- Front support of a rover's boom tube, and seat of the servo that swings a spray nozzle.
- Datum: the tube's axis at this part's front face; z up, x sideways.
- Tube: 12 mm, pushed through from the front, then locked against turning and sliding.
- Two side trusses, inner faces at x ±40, 5 mm thick. Each has a slot 5.3 mm wide from z -40.15 to -15.85.
- Servo: body 40 x 20 mm, x -30 to 10, centred at z -29. Its tabs lie on the front face, with M3 holes at x -34.3 and 14.3, z -34 and -24. The lead has its plug on already.
- Load: a knock on the boom presses the tube down here with 110 N.
- Rain and spray.
- Quantity: one a year.

The load goes from the tube to two trusses, past a large servo window, so the strip above that window decides the design. The plate is 5 mm thick to fit the trusses' slots. Tabs 24 mm tall stand in them.

The window is open below, so the servo slides in with its plugged lead. That leaves a strip only 6.7 mm high near x -29. Half of 110 N, 14 mm from the truss, gives about 0.75 N m there: 20 MPa in the plate alone. A rib, 10 mm deep, behind the strip brings it to 6 MPa.

A 24 mm collar lengthens the 12.3 mm bore to 15 mm, and takes inserts for two set screws, 40° either side of the top. Four more holes take the servo's inserts. Two 3 mm holes sit in the upper ears. PETG stands the wet. The plate is printed solid on its front face, so this bending runs along the layers.

The model, in CadQuery:

```python
"""Nose plate. Holds the boom, and the servo in a window that is open below, so that the servo's lead never has to pass the plate; its tabs stand in the trusses' slots.
The origin is on the tube's axis, 136 mm behind the plate's front face, which looks to -y."""

import cadquery as cq

TUBE_BORE = 12.3
PLATE_T = 5
TRUSS_X = 40
NOSE_Y, NOSE_TAB_X, NOSE_TAB_Z, NOSE_FOOT = -136, 49, (-40, -16), -43
NOSE_EAR, COLLAR_R, COLLAR_L, SET_ANGLE = (34.3, -7), 12, 10, 40
SET_Y = NOSE_Y + PLATE_T + COLLAR_L / 2
SERVO_Z = -29
SERVO_X = (-30, 10)
SERVO_W = 20
SERVO_HOLES = [(x, z) for x in (-34.3, 14.3) for z in (-5, 5)]


def mirrored(half):
    """A whole outline from its right half."""
    return [*half, *((-x, z) for x, z in reversed(half) if x)]


span, edge, (ear_x, ear_z) = (NOSE_Y, NOSE_Y + PLATE_T), TRUSS_X - 0.2, NOSE_EAR
ear_top = ear_z + 5.5
window_top = SERVO_Z + SERVO_W / 2 + 0.3
half = [(edge, NOSE_FOOT), (edge, NOSE_TAB_Z[0]), (NOSE_TAB_X, NOSE_TAB_Z[0]), (NOSE_TAB_X, NOSE_TAB_Z[1]), (edge, NOSE_TAB_Z[1]),
        (edge, ear_top), (ear_x - 5.5, ear_top), (ear_x - 5.5, -12), (0, 18)]

back = cq.Workplane("XZ", origin=(0, span[1], 0))
plate = (
    back.polyline(mirrored(half)).close().extrude(PLATE_T)
    .edges("|Y").edges("<Z").fillet(1)
    .edges("|Y").edges("<X or >X").fillet(2)
    .edges("|Y").filter(lambda e: abs(e.Center().z - ear_top) < 0.01).fillet(5)
    .edges("|Y").edges(">Z").fillet(12.5)
)

# the servo's window and screws, and the holes in the ears
plate = (
    plate.faces("<Y").workplane(origin=(0, 0, 0))
    .moveTo(sum(SERVO_X) / 2, (NOSE_FOOT + window_top) / 2)
    .rect(SERVO_X[1] - SERVO_X[0] + 0.6, window_top - NOSE_FOOT)
    .cutThruAll()
    .pushPoints([(x, SERVO_Z + z) for x, z in SERVO_HOLES]).hole(4)
    .pushPoints([(-ear_x, ear_z), (ear_x, ear_z)]).hole(3)
)

collar = back.circle(COLLAR_R).extrude(-COLLAR_L)
rib = (  # a rib over the servo's window
    cq.Workplane("XY", origin=(0, span[1], window_top))
    .box(2 * edge, COLLAR_L, 0.5 - COLLAR_R - window_top, centered=(True, False, False))
)
plate = plate.union(collar).union(rib)
plate = plate.faces("<Y").workplane(origin=(0, 0, 0)).hole(TUBE_BORE)

set_screw = cq.Workplane("XY", origin=(0, SET_Y, 0)).circle(2).extrude(COLLAR_R + 1)
for side in (-1, 1):
    plate = plate.cut(set_screw.rotate((0, 0, 0), (0, 1, 0), side * SET_ANGLE))

result = plate
```
